A magnet rotor has to be balanced after its magnets are glued on, and needs something at each end from which metal can be removed. The same piece stops the magnets sliding endwise while the glue sets.

- Core: a spigot 19.96 mm across and 3 mm long at each end.
- Magnets: they end at the spigot's shoulder and reach a diameter of 29.5 mm.
- A band 0.25 mm thick is wound over the magnets and must run on to this piece at the same height.
- The stator's bore is 31 mm.
- Correction: up to 5 g mm at each end.
- Speed: 3,900 rpm at most.
- It must not draw flux from the magnets' ends.
- 1,000 a year.

Steel would short the magnets' ends, and aluminium gives little correction per hole. Brass C360 is non-magnetic, dense and quick to turn and drill, so the ring is turned from brass bar.

The bore is 20 mm, which leaves a 0.04 mm glue line on the diameter. The outside is 29.5 mm, level with the magnets, so the band runs on without a step. The ring is 3 mm wide, as long as the spigot.

Its face is 4.75 mm wide, enough for a 3 mm end mill. A hole 2 mm deep at radius 12.4 removes 0.12 g, or 1.5 g mm. Four holes side by side correct about 5.6 g mm, over the 5 asked for, and leave 1 mm of metal under them. All edges are broken by 0.3 mm, so they don't cut the band's fibres.

CAD program (CadQuery, mm):

```python
"""Balance ring."""

import cadquery as cq

EDGE = 0.3  # broken edge
ROTOR_D, SLEEVE_T = 30, 0.25
MAGNET_D = ROTOR_D - 2 * SLEEVE_T
CORE_STEP_D = 20
RING_W = 3

ring = (
    cq.Workplane("XY")
    .circle(MAGNET_D / 2)
    .circle(CORE_STEP_D / 2)
    .extrude(RING_W)
    .edges("%CIRCLE")
    .chamfer(EDGE)
)

result = ring
```
